This gear turns the lead screw of a micro servo at 9/34 of motor speed. It sits on the screw's end, a knurled 0.8 mm seat that runs 1.3 mm outwards from a 1.15 mm shoulder; take that shoulder as zero. The pinion on the motor has nine teeth of module 0.18, 20° pressure angle, profile shift 0.4 and 2.1 mm tip diameter. Its axis is 3.9 mm away, 3.87 to 3.965 with tolerances, and its teeth span 0.15 to 2.1 mm outwards from zero, with a plain rim of full diameter inward of them. The gear is fitted last, from outside, and slides into mesh on the way. A stalled motor puts 0.76 N mm on it, and it spins at 18,500 rpm. Production is 200,000 a year.

The speed ratio and the nine-tooth pinion fix 34 teeth. Standard centres for 43 teeth are 3.87 mm; a shift of -0.23 here, against the pinion's 0.4, moves them out to 3.9. The gear is moulded in PA6, light and cheap at this volume.

The teeth are 0.85 mm wide. A stall loads them with 0.76 / 3.06 = 0.25 N, so more width would only add mass. All the backlash, 0.05 mm, is taken off these teeth, which leaves the small pinion's at full thickness.

A hub of 2.2 mm diameter stands 0.45 mm out on the inner side. It keeps the teeth 0.3 mm clear of the pinion's rim and lengthens the grip on the seat to the full 1.3 mm. The bore is 0.76 mm, an interference of 0.04 mm before the knurl bites. The inner ends of the teeth are pointed over 0.15 mm, since they enter the mesh first.

The model, in FreeCAD:

```python
"""Wheel. Z runs inwards from the outer face of its teeth at z = 0; the hub's end, at z = 1.3, meets the screw's shoulder."""

import math
import FreeCAD as App
import Part
from FreeCAD import Vector

MODULE = 0.18
PRESSURE_ANGLE = 20
BACKLASH = 0.05  # all off the wheel's teeth
TOOTH_LEAD_IN = (0.15, 0.1)  # the ends that slide into mesh are pointed: over this length, lower and thinner by this
WHEEL_TEETH = 34
WHEEL_SHIFT = -0.23
WHEEL_D = 6.45
WHEEL_ROOT_D = 5.52
WHEEL_T = 0.85
WHEEL_HUB_D = 2.2
WHEEL_HUB_L = 0.45
PRESS = 0.04  # interference of nylon on the screw's seat before its knurl is raised
LEAD_IN = 0.1
SEAT_D = 0.8  # the screw's seat in the wheel, before its knurl is raised


def gear_outline(teeth, shift, tip_d, root_d, thinned):
    """Involute teeth with round roots, the first centred on +X."""
    pressure = math.radians(PRESSURE_ANGLE)
    pitch_r = MODULE * teeth / 2
    base_r, root_r, tip_r = pitch_r * math.cos(pressure), root_d / 2, tip_d / 2
    thickness = MODULE * (math.pi / 2 + 2 * shift * math.tan(pressure)) - thinned

    def half_angle(r):
        roll = math.acos(min(base_r / r, 1))
        return thickness / (2 * pitch_r) + math.tan(pressure) - pressure - math.tan(roll) + roll

    def polar(r, angle):
        return Vector(r * math.cos(angle), r * math.sin(angle), 0)

    def flank(points):
        curve = Part.BSplineCurve()
        curve.interpolate(points)
        return curve.toShape()

    radii = [base_r + (tip_r - base_r) * f for f in (0, 0.1, 0.3, 0.6, 1)]
    step, foot = 2 * math.pi / teeth, half_angle(base_r)
    edges = []
    for middle in (k * step for k in range(teeth)):
        edges.append(flank([polar(r, middle - half_angle(r)) for r in radii]))
        edges.append(Part.Arc(*[polar(tip_r, middle + side * half_angle(tip_r)) for side in (-1, 0, 1)]).toShape())
        edges.append(flank([polar(r, middle + half_angle(r)) for r in reversed(radii)]))
        edges.append(Part.Arc(polar(base_r, middle + foot), polar(root_r, middle + step / 2), polar(base_r, middle + step - foot)).toShape())
    return Part.Wire(edges)


def toothed(teeth, shift, tip_d, root_d, thinned, square_end, pointed_end):
    """A toothed body between two heights, with its teeth pointed at the second."""
    long, less = TOOTH_LEAD_IN
    full = gear_outline(teeth, shift, tip_d, root_d, thinned)
    point = gear_outline(teeth, shift, tip_d - 2 * less, root_d, thinned + less)
    knee = pointed_end - math.copysign(long, pointed_end - square_end)
    sections = [
        full.translated(Vector(0, 0, square_end)),
        full.translated(Vector(0, 0, knee)),
        point.translated(Vector(0, 0, pointed_end)),
    ]
    return Part.makeLoft(sections, True, True)


top = WHEEL_T + WHEEL_HUB_L
wheel = toothed(WHEEL_TEETH, WHEEL_SHIFT, WHEEL_D, WHEEL_ROOT_D, BACKLASH, 0, WHEEL_T)
wheel = wheel.fuse(Part.makeCylinder(WHEEL_HUB_D / 2, WHEEL_HUB_L, Vector(0, 0, WHEEL_T)))
wheel = wheel.cut(Part.makeCylinder((SEAT_D - PRESS) / 2, top))
wheel = wheel.Solids[0]
wheel = wheel.makeChamfer(0.8 * LEAD_IN, [e for e in wheel.Edges if e.BoundBox.ZMin > top - 0.01])

result = wheel
Part.show(result)
```
